- Front half of a stackable module's case. It holds a circuit board and carries a gripper on its face. 1,000 a year, used indoors.
- Datum: x from the middle, y up from the foot, z forward from the seam; mm.
- Outline: 78 wide, 56.5 high, face at z 9.8. On top, a step 65 wide and 10.2 high, to z 8. A recess underneath takes an equal step.
- Board: 1.6 thick, front side at z 2.7. ST2.2 screws come from the rear at x ±29.5, y 18.5 and 49, as far as z 7.7. Locating holes of 2.1 at (−12, 18.5) and (12, 49).
- USB-A socket 13.1 × 5.7 through the step's top, its mouth flared to 14.3 × 6.9 from y 65.5; plug 12 × 4.5 through the recess's roof. Both axes: x 0, z 0.35.
- Lead plate's neck, 13 high × 8.6, through the +x wall at y 28, z −0.2.
- Gripper: M3 screws at x 15.4 and −23.4, y 39.1, 4.5 deep, sometimes undone.
- Load: 10 N straight back on the gripper, up to 39 off the middle.

The shell has to locate many things from one side, so it is moulded in ABS, with every boss standing along the pull. Walls are mostly 2.1 mm, thinner round the recess, and drafted 1° from the seam.

- Four 4.5 mm bosses with 1.8 mm pilot holes take the tapping screws. Two cross-ribbed posts prop the board, and their pegs locate it. Round pegs of 1.9 mm would overhang the 1 mm ribs by 0.24 mm in the four corners of each cross, and lock the mould's core. So the pegs keep to the ribs' own cross, 1 mm thick and 1.9 mm across.
- The gripper's screws are undone now and then, so they get brass inserts. Their bosses are 7.2 mm wide and end 0.3 mm short of the board.
- A lip 0.9 mm thick stands 1.2 mm past the seam and aligns the other half.
- The recess has 0.2 mm of play round the step. Four crush ribs on its front wall take it up, so that the gripper's overhang does not rock the case.
- Socket, plug and lead plate pass through notches open to the seam, which need no slides. The socket's and the plug's leave 0.1 mm of play.

CAD program (FreeCAD, mm):

```python
"""Front shell."""

import math

import FreeCAD as App
import Part
from FreeCAD import Vector

CASE_W, CASE_H = 78, 56.5
FRONT_D, REAR_D = 9.8, 6.7  # depth of each shell
FRONT_R, REAR_R = 6, 4  # upright corners
EDGE_R = 0.8
STEP_W, STEP_H = 65, 10.2
STEP_FRONT_D, STEP_REAR_D = 8, 4.6
STEP_FRONT_R, STEP_REAR_R = 4.5, 1
STEP_EDGE_R, STEP_ROOT_R = 0.6, 0.4
PANEL_W, PANEL_H, PANEL_R, PANEL_EDGE_R = 75, 45.5, 2, 0.5  # the front's flat runs on into the corners
SEAT_PLAY, SEAT_WALL, SEAT_R = 0.2, 1.1, 1  # the recess underneath takes the step of the host or of another module
SEAT_RIBS, SEAT_RIB_W, SEAT_RIB_SLOPE = (-25, -9, 9, 25), 1.6, 20  # crush ribs take up that play at front and rear
WALL, DRAFT, PIN_DRAFT = 2.1, 1, 0.6
ROOT_R, LEAD_IN = 0.5, 0.3  # inside corners and the mouths of holes
LIP_T = 0.9
LIP_H = 1.2
WINDOW_W, WINDOW_T, WINDOW_DEEP = 16, 7.5, 1.3  # round the socket's mouth
USB_COLLAR_T, USB_COLLAR_PLAY = 0.7, 0.1  # the shells close round the socket under its window, and round the plug
CASE_SCREWS = [(x, y) for x in (-29.5, 29.5) for y in (18.5, 49)]
BOSS_D, PILOT_D, PILOT_DEEP = 4.5, 1.8, 5.6  # for ST2.2 screws
PEGS = [(-12, 18.5), (12, 49)]  # locate and prop the board
PEG_D, PEG_PLAY, POST_RIB_L, POST_RIB_T = 1.9, 0.1, 4, 1
INSERT_D = 4
INSERT_BOSS_D = 7.2
INSERT_BOSS_H = 6.8
INSERT_DEEP = 5.5
CASE_TOP = CASE_H + STEP_H
SEAT_H = STEP_H + SEAT_PLAY
PLATE_Y = 28
LEAD_HOLE_Z = -0.2
NECK_H = 13
NECK_W = 8.6
NECK_PLAY = 0.2
BOARD_T = 1.6
BOARD_Z = 2.7  # the board's front side; the board lies behind it
USB_Z = 0.35
SOCKET_W = 13.1
SOCKET_T = 5.7
PLUG_W = 12
PLUG_T = 4.5
BRACKET_SCREWS_Y, BRACKET_SCREW_Z = (-15.4, 23.4), 39.1  # the gripper's screws, in its own axes: its y is -x here, and its z is y


def drafted_box(width, height, middle, depth, draft):
    """A block on a rectangle round middle, which narrows by the draft over its depth along z."""
    x, y = width / 2, height / 2
    inset = abs(depth) * math.tan(math.radians(draft))
    box = Part.makeWedge(-x, 0, -y, inset - y, inset - x, x, abs(depth), y, y - inset, x - inset)
    return box.rotated(Vector(0, 0, 0), Vector(1, 0, 0), 90 if depth > 0 else -90).translated(middle)


def drafted_pin(radius, x, y, z, height, draft):
    """A round pin from z upward, which narrows by the draft."""
    return Part.makeCone(radius, radius - height * math.tan(math.radians(draft)), height, Vector(x, y, z))


def case_block(width, low, high, depth, corner_r, edge_r=0.0, draft=DRAFT):
    """A drafted block from the seam to z = depth, round at its upright corners and along its top and foot."""
    block = drafted_box(width, high - low, Vector(0, (low + high) / 2, 0), depth, draft)
    if corner_r:
        corners = [e for e in block.Edges if abs(e.CenterOfMass.z - depth) < 0.01 and e.BoundBox.XLength < 0.01]
        block = block.makeFillet(corner_r, corners)
    if edge_r:
        ends = sorted(block.Faces, key=lambda f: f.CenterOfMass.y)
        block = block.makeFillet(edge_r, [e for f in (ends[0], ends[-1]) for e in f.Edges if abs(e.CenterOfMass.z) > 0.01])
    return block


def seam_outline(inset):
    """The case's outline at the seam, with the step on top."""
    body, step = CASE_W / 2 - inset, STEP_W / 2 - inset
    half = [(body, inset), (body, CASE_H - inset), (step, CASE_H - inset), (step, CASE_TOP - inset)]
    points = [Vector(x, y, 0) for x, y in half + [(-x, y) for x, y in reversed(half)]]
    return Part.Face(Part.makePolygon(points + points[:1]))


def shell_sizes(side):
    """Depth and corner radius of the body, then of the step: side 1 is the front shell, -1 the rear."""
    return (FRONT_D, FRONT_R, STEP_FRONT_D, STEP_FRONT_R) if side > 0 else (REAR_D, REAR_R, STEP_REAR_D, STEP_REAR_R)


def panel_outline(grow, z):
    x, y = PANEL_W / 2 - PANEL_R, PANEL_H / 2 - PANEL_R
    corners = [(x, y, 0), (-x, y, 90), (-x, -y, 180), (x, -y, 270)]
    arcs = [Part.makeCircle(PANEL_R + grow, Vector(cx, CASE_H / 2 + cy, z), Vector(0, 0, 1), a, a + 90) for cx, cy, a in corners]
    edges = []
    for arc, following in zip(arcs, arcs[1:] + arcs[:1]):
        edges += [arc, Part.makeLine(arc.Vertexes[-1].Point, following.Vertexes[0].Point)]
    return Part.Wire(edges)


def front_panel():
    foot = panel_outline(FRONT_R * math.tan(math.radians(DRAFT)), FRONT_D - FRONT_R)
    panel = Part.makeLoft([foot, panel_outline(0, FRONT_D)], True, True)
    return panel.makeFillet(PANEL_EDGE_R, [e for e in panel.Edges if abs(e.CenterOfMass.z - FRONT_D) < 0.01])


def shell_skin(side):
    """One half of the case as a solid."""
    depth, corner_r, step_depth, step_r = shell_sizes(side)
    skin = case_block(CASE_W, 0, CASE_H, side * depth, corner_r, EDGE_R)
    skin = skin.fuse(case_block(STEP_W, CASE_H - WALL, CASE_TOP, side * step_depth, step_r, STEP_EDGE_R)).removeSplitter()
    shoulder = max((f for f in skin.Faces if isinstance(f.Surface, Part.Plane) and abs(f.CenterOfMass.y - CASE_H) < EDGE_R), key=lambda f: f.Area)
    roots = [e for e in shoulder.Edges if 0.01 < abs(e.CenterOfMass.z) < step_depth + 0.01 and abs(e.CenterOfMass.x) < STEP_W / 2]
    skin = skin.makeFillet(STEP_ROOT_R, roots)
    if side > 0:
        skin = skin.fuse(front_panel()).removeSplitter()
    return skin


def shell_room(side):
    """The room inside one half, which lies over the recess and under the socket's collar."""
    depth, corner_r, step_depth, step_r = shell_sizes(side)
    room = case_block(CASE_W - 2 * WALL, WALL, CASE_H - WALL, side * (depth - WALL), corner_r - WALL, ROOT_R)
    room = room.fuse(case_block(STEP_W - 2 * WALL, CASE_H - 2 * WALL, CASE_TOP - WALL, side * (step_depth - WALL), max(step_r - WALL, 1.5 * ROOT_R), ROOT_R)).removeSplitter()
    room = room.cut(case_block(STEP_W + 2 * (SEAT_PLAY + SEAT_WALL), -WALL, SEAT_H + SEAT_WALL, side * depth, 0, draft=-PIN_DRAFT))
    room = room.cut(case_block(WINDOW_W + WALL, CASE_TOP - WALL - USB_COLLAR_T, CASE_TOP, side * depth, 0, draft=-PIN_DRAFT))
    return room.removeSplitter()


def shell_openings(side):
    """The recess, and the notches that open on the seam: socket, plug and lead plate."""
    step_depth = shell_sizes(side)[2]
    lip_z = -LIP_H if side > 0 else 0
    notches = [  # middle, size, and how far each reaches from the seam
        ((0, CASE_TOP), (WINDOW_W, 2 * WINDOW_DEEP), WINDOW_T / 2 + side * USB_Z),
        ((0, CASE_H + STEP_H / 2 - WALL), (SOCKET_W + 2 * USB_COLLAR_PLAY, STEP_H + WALL), SOCKET_T / 2 + USB_COLLAR_PLAY + side * USB_Z),
        ((0, SEAT_H + WALL / 2), (PLUG_W + 2 * USB_COLLAR_PLAY, 2 * WALL), PLUG_T / 2 + USB_COLLAR_PLAY + side * USB_Z),
        ((CASE_W / 2 - WALL, PLATE_Y), (3 * WALL, NECK_H + 2 * NECK_PLAY), NECK_W / 2 + NECK_PLAY + side * LEAD_HOLE_Z)]
    seat = case_block(STEP_W + 2 * SEAT_PLAY, -WALL, SEAT_H, side * (step_depth + SEAT_PLAY), SEAT_R, draft=PIN_DRAFT)
    seat_w = STEP_W + 2 * SEAT_PLAY
    openings = [Part.makeBox(seat_w, 2 * SEAT_H, LIP_H, Vector(-seat_w / 2, -SEAT_H, lip_z))]
    for (x, y), (width, height), reach in notches:
        openings.append(drafted_box(width, height, Vector(x, y, 0), side * reach, DRAFT))
        openings.append(Part.makeBox(width, height, LIP_H, Vector(x - width / 2, y - height / 2, lip_z)))
    return seat.multiFuse(openings).removeSplitter()


def seat_ribs(side):
    """They bear on the host's step over its whole height and carry the hand's overhang; their ends lead it in. The plug's latch holds the case down."""
    z = side * (shell_sizes(side)[2] + SEAT_PLAY)
    length = SEAT_H + LEAD_IN
    return [drafted_box(SEAT_RIB_W, length, Vector(x, LEAD_IN + length / 2, z), -side * SEAT_PLAY, 90 - SEAT_RIB_SLOPE) for x in SEAT_RIBS]


def insert_holes():
    """Holes for the bracket's inserts, from the front."""
    holes = []
    end_r = INSERT_D / 2 - INSERT_DEEP * math.tan(math.radians(PIN_DRAFT))
    for y in BRACKET_SCREWS_Y:
        hole = Part.makeCone(end_r, INSERT_D / 2, INSERT_DEEP, Vector(-y, BRACKET_SCREW_Z, FRONT_D - INSERT_DEEP))
        mouth = Part.makeCone(INSERT_D / 2 - LEAD_IN, INSERT_D / 2 + LEAD_IN, 2 * LEAD_IN, Vector(-y, BRACKET_SCREW_Z, FRONT_D - 2 * LEAD_IN))
        holes += [hole, mouth]
    return holes


def board_peg():
    """It stands on z = 0 toward the seam, and keeps to its post's ribs, so that the mould's core draws off."""
    height = BOARD_T - PEG_PLAY
    peg = Part.makeCylinder(PEG_D / 2, height, Vector(0, 0, -height))
    peg = peg.makeChamfer(LEAD_IN, [e for e in peg.Edges if abs(e.CenterOfMass.z + height) < 0.01])
    ribs = [Part.makeBox(w, h, BOARD_T, Vector(-w / 2, -h / 2, -BOARD_T)) for w, h in ((POST_RIB_L, POST_RIB_T), (POST_RIB_T, POST_RIB_L))]
    return peg.common(ribs[0].fuse(ribs[1]).removeSplitter())


def boss_roots(shell, z):
    """The rounds in which the bosses meet the shell's floor."""
    return [e for e in shell.Edges if len(e.Vertexes) == 1 and abs(e.CenterOfMass.z - z) < 0.01]


shell = shell_skin(1).cut(shell_room(1)).removeSplitter()
down = Vector(0, 0, -LIP_H)
lip = seam_outline(WALL - LIP_T).extrude(down).cut(seam_outline(WALL).extrude(down))
shell = shell.fuse(lip).removeSplitter()
shell = shell.cut(shell_openings(1)).removeSplitter()
shell = shell.multiFuse(seat_ribs(1)).removeSplitter()

# bosses and posts that carry the board
post_h = FRONT_D - WALL - BOARD_Z
posts = [drafted_pin(BOSS_D / 2, x, y, BOARD_Z, post_h, -DRAFT) for x, y in CASE_SCREWS]
for x, y in PEGS:
    posts.append(drafted_box(POST_RIB_L, POST_RIB_T, Vector(x, y, BOARD_Z), post_h, -DRAFT))
    posts.append(drafted_box(POST_RIB_T, POST_RIB_L, Vector(x, y, BOARD_Z), post_h, -DRAFT))
shell = shell.multiFuse(posts).removeSplitter()
for x, y in CASE_SCREWS:
    shell = shell.cut(drafted_pin(PILOT_D / 2, x, y, BOARD_Z, PILOT_DEEP, PIN_DRAFT))
    shell = shell.cut(Part.makeCone(PILOT_D / 2 + LEAD_IN, PILOT_D / 2 - LEAD_IN, 2 * LEAD_IN, Vector(x, y, BOARD_Z)))
shell = shell.multiFuse([board_peg().translated(Vector(x, y, BOARD_Z)) for x, y in PEGS]).removeSplitter()

# bosses for the inserts
bosses = [drafted_pin(INSERT_BOSS_D / 2, -y, BRACKET_SCREW_Z, FRONT_D - INSERT_BOSS_H, INSERT_BOSS_H - WALL, -DRAFT) for y in BRACKET_SCREWS_Y]
shell = shell.multiFuse(bosses).removeSplitter()
shell = shell.makeFillet(ROOT_R, boss_roots(shell, FRONT_D - WALL))
for hole in insert_holes():
    shell = shell.cut(hole)

result = shell.removeSplitter()
Part.show(result)
```
